- One of two blades of a toy drone's rotor that turns anticlockwise, seen from above.
- At 6,600 rpm each blade should lift about 20 g. Low power matters more than top speed.
- It swings freely on an upright 3.0 mm post, 6.2 mm from the rotor axis, between two plates 2.5 mm apart.
- Between the posts stands a block, 5.5 mm along the hub and 6.4 mm across it, centred on the rotor axis. The blade must stop against its corners after swinging 105° either way.
- At about the blade's height, the nearest fixed part of the drone is 69 mm from the rotor axis.
- It strikes walls, furniture and fingers.
- Owners replace it, so it is a cheap spare. The drones alone need 800,000 a year.

A blade that hits furniture should bend and spring back, so it is injection-moulded in PP. Low density also keeps the pull on the post small: 0.5 g x 30 mm x (691 rad/s)² = 7 N. The eye's two sides have 2 x 1.5 x 2.25 = 6.75 mm², and carry about 1 MPa.

The eye is 2.25 mm thick with a 3.2 mm bore, so it turns freely on the post and between the plates. The neck is 5.0 mm wide; its flanks meet the block's corners at 105°.

The blade is cut off 57.3 mm from the post. That puts its outermost corner 64.5 mm from the rotor axis, about 4.5 mm inside the limit. The chord is widest, about 15.5 mm, near the root and tapers to about 7 mm. The pitch falls from 20° there to 10° at the tip, because the tip moves faster. A slight camber adds lift.

Most of the blade is 0.8 to 1.0 mm thick. The edges stay at 0.7 mm so that the melt fills them.

The part in build123d (millimetres):

```python
"""Anticlockwise blade. The origin is on the post's axis, halfway up the eye; with the blade straight out along +X, the rotor axis is at x = -6.2."""

import functools
import math
from build123d import *

PLAY = 0.2                      # on the diameter of moulded pivots
BLADE_EYE_R, BLADE_EYE_T, NECK_HALF, NECK_L = 3.1, 2.25, 2.5, 4.3
POST_D = 3.0
BLADE_ROWS = [  # (x, leading y, z, trailing y, z, thickness, camber)
    (3.9, 2.4, 0, -2.4, 0, 2.0, 0.0), (5.6, 2.8, 0.5, -3.1, -0.7, 1.7, 0.1), (7.5, 4.1, 1.4, -5.9, -1.9, 1.3, 0.3),
    (9.6, 5.2, 2.1, -8.2, -2.6, 1.1, 0.6), (12.3, 5.8, 2.6, -8.8, -2.7, 1.0, 0.8), (16, 5.7, 2.7, -8.4, -2.3, 1.0, 0.8),
    (22, 5.3, 2.8, -7.7, -1.6, 0.9, 0.7), (30, 4.9, 2.9, -6.7, -0.7, 0.9, 0.6), (39, 4.4, 3.0, -5.7, 0.3, 0.9, 0.5),
    (49, 3.8, 3.2, -4.5, 1.3, 0.8, 0.4), (59, 3.3, 3.3, -3.3, 2.2, 0.8, 0.3)]
BLADE_L, TIP_RAKE = 57.3, 15
BLADE_LAND = 0.7                # the edges are as thick as the melt needs


def tan(degrees):
    return math.tan(math.radians(degrees))


def outline(corners, z=0.0, inset=0.0):
    """A closed wire through anticlockwise corners (x, y, radius), moved inward by inset."""
    points, turns = [Vector(x, y, z) for x, y, _ in corners], []
    for k, (_, _, radius) in enumerate(corners):
        here = points[k]
        come, go = (here - points[k - 1]).normalized(), (points[(k + 1) % len(points)] - here).normalized()
        angle = math.atan2(come.cross(go).Z, come.dot(go))
        inward, way = Vector(0, 0, 1).cross(come + go).normalized(), math.copysign(1, angle)
        here += inward * (inset / math.cos(angle / 2))
        r = max(radius - way * inset, 0.3) if radius else 0
        run = r * math.tan(abs(angle) / 2)
        turns.append((here - come * run, here + inward * (way * r * (1 / math.cos(angle / 2) - 1)), here + go * run, r))
    edges = []
    for turn, following in zip(turns, turns[1:] + turns[:1]):
        if turn[3]:
            edges.append(Edge.make_three_point_arc(*turn[:3]))
        edges.append(Edge.make_line(turn[2], following[0]))
    return Wire(edges)


def prism(corners, z0, z1, inset=0.0, draft=0.0, ref=None):
    """A plan from z0 to z1, at its own size at height ref; a positive draft narrows it upward."""
    if not draft:
        return Solid.extrude(Face(outline(corners, z0, inset)), (0, 0, z1 - z0))
    ref = z0 if ref is None else ref
    return Solid.make_loft([outline(corners, z, inset + tan(draft) * (z - ref)) for z in (z0, z1)], ruled=True)


def oblong(x0, x1, y0, y1, r=0):
    (x0, x1), (y0, y1) = sorted((x0, x1)), sorted((y0, y1))
    return [(x0, y0, r), (x1, y0, r), (x1, y1, r), (x0, y1, r)]


def block(x0, x1, y0, y1, z0, z1):
    return prism(oblong(x0, x1, y0, y1), z0, z1)


def blade_curve(row, lift, beyond=0.0):
    """The arc from trailing to leading edge, lift (-0.5 to 0.5) thicknesses off the camber line."""
    x, lead_y, lead_z, trail_y, trail_z, thick, camber = row
    lead, trail = Vector(x, lead_y, lead_z), Vector(x, trail_y, trail_z)
    land, more = Vector(0, 0, lift * max(BLADE_LAND, thick - 0.5)), (lead - trail).normalized() * beyond
    return Edge.make_three_point_arc(trail + land - more, (lead + trail) / 2 + (0, 0, camber + lift * thick + 0.01 * (not lift)), lead + land + more)


@functools.cache
def make_ccw_blade():
    sections = []
    for row in BLADE_ROWS:
        back, face = blade_curve(row, 0.5), blade_curve(row, -0.5)
        sections.append(Wire([back, Edge.make_line(back @ 1, face @ 1), face, Edge.make_line(face @ 0, back @ 0)]))
    with BuildPart() as blade:
        add(Solid.make_loft(sections))
        add(Location((BLADE_L, 0), TIP_RAKE) * block(0, 9, -9, 9, -9, 9), mode=Mode.SUBTRACT)
        with BuildSketch(Plane.XY.offset(-BLADE_EYE_T / 2)):
            Circle(BLADE_EYE_R)
            Rectangle(NECK_L, 2 * NECK_HALF, align=(Align.MIN, Align.CENTER))
            Circle((POST_D + PLAY) / 2, mode=Mode.SUBTRACT)
        extrude(amount=BLADE_EYE_T)
    return blade.part


result = make_ccw_blade()
```
